Twenty sprags stand in a ring-shaped wire cage, and this part is the floor that stops them sliding out below. The cage is 1.5 mm wire: twenty upright bars on a 28.4 mm radius, joined below by ten half-round bows of 4.44 mm centre-line radius, 36 degrees apart, whose middles lie at 28.05 mm. The part must snap into these bows and rest on them. Between straight bars each sprag has only 0.3 mm to spare on either side, so its end mustn't sink far into the bows' curve. Inside turns a 53.3 mm hub, which the part may not touch; outside is a 70 mm track that turns with it. The track's lower end is chamfered, and only the top 0.3 mm of the part's edge lies above the chamfer. It carries no torque, runs in engine oil, and is needed 30,000 times a year.

Only a flat ring is asked for, so it is pierced and blanked from DC01 sheet in one compound die, then tumbled and phosphated.

Thickness is what matters. At 2.5 mm, a sprag resting on the ring sits where the bow has closed in by 0.20 mm a side, within the 0.3 mm to spare. A 1.5 mm ring would let it down to where the wire has closed in by 0.72 mm, and it would jam.

The opening is 58.4 mm across and just clears the bars. Ten small round catches reach 0.6 mm over the bows' wire, so the cage snaps on and holds. Ten wider lobes between them key the ring to the cage and support the sprags further in. They end at 54 mm, 0.35 mm from the hub. The outside is 69.6 mm: with 0.2 mm of play in the track, the track stops the ring before a lobe can touch the hub.

The part in FreeCAD (millimetres):

```python
"""Side ring."""

from math import cos, radians
import FreeCAD as App
import Part
from FreeCAD import Vector

opening_d, lobes, lobe_tip_d, lobe_r = 58.4, 10, 54, 5
catch_r, barb = 2, 0.6  # a catch reaches over the wire of each lower bow of the cage
sprags = 2 * lobes  # one stands over each lobe and one over each catch
side_ring_d, side_ring_height = 69.6, 2.5  # the outer track keeps its lobes off the hub; its height keeps the sprags from sinking far into the bows' curve
wire_d, bar_circle_r = 1.5, 28.4
bow_circle_r = bar_circle_r * cos(radians(180 / sprags))  # at the middle of a bow


def polar_cylinders(r, circle_r, start):
    cylinder = Part.makeCylinder(r, side_ring_height, Vector(circle_r, 0, 0))
    return [
        cylinder.rotated(Vector(0, 0, 0), Vector(0, 0, 1), start + i * 360 / lobes)
        for i in range(lobes)
    ]


def lobed_opening():
    """The lobes reach between the lower bows of the cage and key it; the catches reach over the bows' wire."""
    disc = Part.makeCylinder(opening_d / 2, side_ring_height)
    lobe_cylinders = polar_cylinders(lobe_r, lobe_tip_d / 2 + lobe_r, 0)
    catch_cylinders = polar_cylinders(catch_r, bow_circle_r + wire_d / 2 - barb + catch_r, 180 / lobes)
    return disc.cut(lobe_cylinders + catch_cylinders)


opening = lobed_opening()
ring = Part.makeCylinder(side_ring_d / 2, side_ring_height).cut(opening)

result = ring
Part.show(result)
```
